- Covers a cart's battery and carries the control tower, including a hand's push on its stop button.
- Datum: x right from the cart's centreline, y forward from the cover's rear face, z up from the frame's bearing level.
- Pack: y = 15.5 to 89.5, top at z = 111.5. It slides out to the left, past x = -157. The right end, x = 190, gets a separate plate.
- Rear: a base wall stands behind y = 0, up to z = 59; M3 screws come through it at x = -140, -20, 80 and 178, z = 55. The last one goes on into the end plate's own nut.
- Front: the frame's face is at y = 90.5. A bumper is screwed through to it with M4 at x = ±58 and ±172, z = -19; its lead needs 11 mm at x = 0.
- A cable duct, 21.5 x 7.6 mm, comes up at (-34, 10).
- Rain. 500 a year.

Top, front and rear skirt come from one 1.5 mm DC01 sheet with two bends, so there is no seam between them for rain to enter. The tower stands on the top, and the two upright walls take its load down.

The top's underside is at z = 112.5 and the front's inner face at y = 90.5, each 1 mm clear of the pack.

The front wall runs on below the bearing level as a tab that the bumper clamps to the frame. The tab spreads to 368 mm, so the bumper is backed right out to its end screws. It has four 4.5 mm holes and one of 11 mm for the lead.

The rear skirt stops at z = 46, just below its screws. Three of its holes take self-clinching M3 nuts; the fourth is a clearance hole. The short skirt is bent first, then the long front. The duct's slot leaves 0.2 mm all round.

The skirt hangs inside the base wall, so their 13 mm lap opens upward, and rain that runs down the rear face would get in there. So once the hood is screwed on, a 2 mm bead of neutral-cure silicone closes the lap along the base wall's top edge, from x = -157 to 190. Whoever takes the hood off cuts the bead, and lays a new one afterwards.

The model, in build123d:

```python
"""Battery hood."""

from build123d import *

SHEET = 1.5  # housings and floor
CLEAR = {3: 3.4, 4: 4.5, 6: 6.6}
CLINCH_HOLE = {3: 4.2, 4: 5.4}  # self-clinching nuts and standoffs
LEAD_HOLE = 11
RIVET_NUTS = {4: (6, 9, 1, 9.5, 4.5, 4.7), 6: (9, 13, 1.5, 14, 6.5, 7.2)}  # hole, flat head, its height, depth, thread, neck
FRAME_W = 380
FRAME_FRONT = 458.5
FRAME_Z = 199
FRAME_TUBE = TUBE_W, TUBE_H, TUBE_WALL, TUBE_R = 20, 40, 2, 3
FRAME_TOP = FRAME_Z + TUBE_H
DECK_Z = FRAME_TOP + RIVET_NUTS[4][2]  # the bearing level, z = 0 of the part: the battery's base rests on the heads of the frame's rivet nuts
HOOD_LEFT, HOOD_RIGHT, HOOD_REAR, HOOD_FRONT, HOOD_TOP = -157, FRAME_W / 2, 368, FRAME_FRONT + SHEET, 354
SKIRT_Z = 286  # the skirt hangs inside the base wall; a bead of silicone closes their lap
HOOD_SCREW_Z = 295
HOOD_SCREW_X = (-140, -20, 80, 178)
TAB_W, TAB_Z = 264, 207
WING_W, WING_Z = 368, 231  # behind the bumper the tab backs it out to the frame's corners
TRUNK_X, TRUNK_Y = -34, 378  # the tower's cable climbs here, in a duct that its plug passes
DUCT_BORE = (19.5, 5.6)
DUCT_R = 0.8
DUCT_WALL = 1
DUCT_PLAY = 0.2
BUMPER_Z = 221
BUMPER_SCREW_X = (-172, -58, 58, 172)
CUT = Mode.SUBTRACT


def outline(points):
    """A face through corners (x, y) or rounded corners (x, y, radius)."""
    with BuildSketch() as sketch:
        add(Face(Wire.make_polygon([p[:2] for p in points])))
        for x, y, r in (p for p in points if len(p) == 3):
            fillet(sketch.vertices().sort_by_distance((x, y, 0))[0], r)
    return sketch.sketch


def folded(points, t):
    """The section of bent sheet, inside radius t. The metal lies to the left of the line through the points."""
    line = [Vector(*p) for p in points]
    ways = [(b - a).normalized() for a, b in zip(line, line[1:])]
    near, far = [], []
    for p, a, b in zip(line, ways[:1] + ways, ways + ways[-1:]):
        q = p + Vector(-a.Y - b.Y, a.X + b.X) * (t / (1 + a.dot(b)))
        turn = a.cross(b).Z
        radii = ((), ()) if abs(turn) < 1e-9 else ((2 * t,), (t,)) if turn > 0 else ((t,), (2 * t,))
        near.append((p.X, p.Y, *radii[0]))
        far.append((q.X, q.Y, *radii[1]))
    return outline(near + far[::-1])


def along_x(section, x0, x1, mode=Mode.ADD):
    extrude(Plane.YZ.offset(x0) * section, x1 - x0, dir=(1, 0, 0), mode=mode)


def along_y(section, y0, y1, mode=Mode.ADD):
    extrude(Plane.XZ.offset(-y0) * section, y1 - y0, dir=(0, 1, 0), mode=mode)


def along_z(section, z0, z1, mode=Mode.ADD):
    extrude(Plane.XY.offset(z0) * section, z1 - z0, dir=(0, 0, 1), mode=mode)


def holes(d, places, axis="z", length=8, mode=CUT):
    """Round holes through a wall, centred on the places."""
    with Locations(*places):
        Cylinder(d / 2, length, rotation={"x": (0, 90, 0), "y": (90, 0, 0), "z": (0, 0, 0)}[axis], mode=mode)


def housed(y, z):
    return (y - HOOD_REAR, z - DECK_Z)


def duct_section(grow):
    with BuildSketch() as section:
        RectangleRounded(DUCT_BORE[0] + 2 * grow, DUCT_BORE[1] + 2 * grow, DUCT_R + grow)
    return section.sketch


def duct_slot(z):
    along_z(Pos(TRUNK_X, TRUNK_Y - HOOD_REAR) * duct_section(DUCT_WALL + DUCT_PLAY), z - DECK_Z - SHEET, z - DECK_Z, CUT)


with BuildPart() as hood:
    along_x(folded([housed(HOOD_FRONT, DECK_Z), housed(HOOD_FRONT, HOOD_TOP), housed(HOOD_REAR, HOOD_TOP), housed(HOOD_REAR, SKIRT_Z)], SHEET), HOOD_LEFT, HOOD_RIGHT)
    low, wing = TAB_Z - DECK_Z, WING_Z - DECK_Z
    right = [(WING_W / 2, low, 3), (WING_W / 2, wing, 3), (TAB_W / 2, wing, 2), (TAB_W / 2, 0)]
    along_y(outline(right + [(-x, *rest) for x, *rest in right[::-1]]), FRAME_FRONT - HOOD_REAR, HOOD_FRONT - HOOD_REAR)
    holes(CLEAR[4], [(x, *housed(HOOD_FRONT, BUMPER_Z)) for x in BUMPER_SCREW_X], "y")
    holes(LEAD_HOLE, [(0, *housed(HOOD_FRONT, BUMPER_Z))], "y")
    holes(CLINCH_HOLE[3], [(x, *housed(HOOD_REAR, HOOD_SCREW_Z)) for x in HOOD_SCREW_X[:-1]], "y")
    holes(CLEAR[3], [(HOOD_SCREW_X[-1], *housed(HOOD_REAR, HOOD_SCREW_Z))], "y")
    duct_slot(HOOD_TOP)

result = hood.part
```
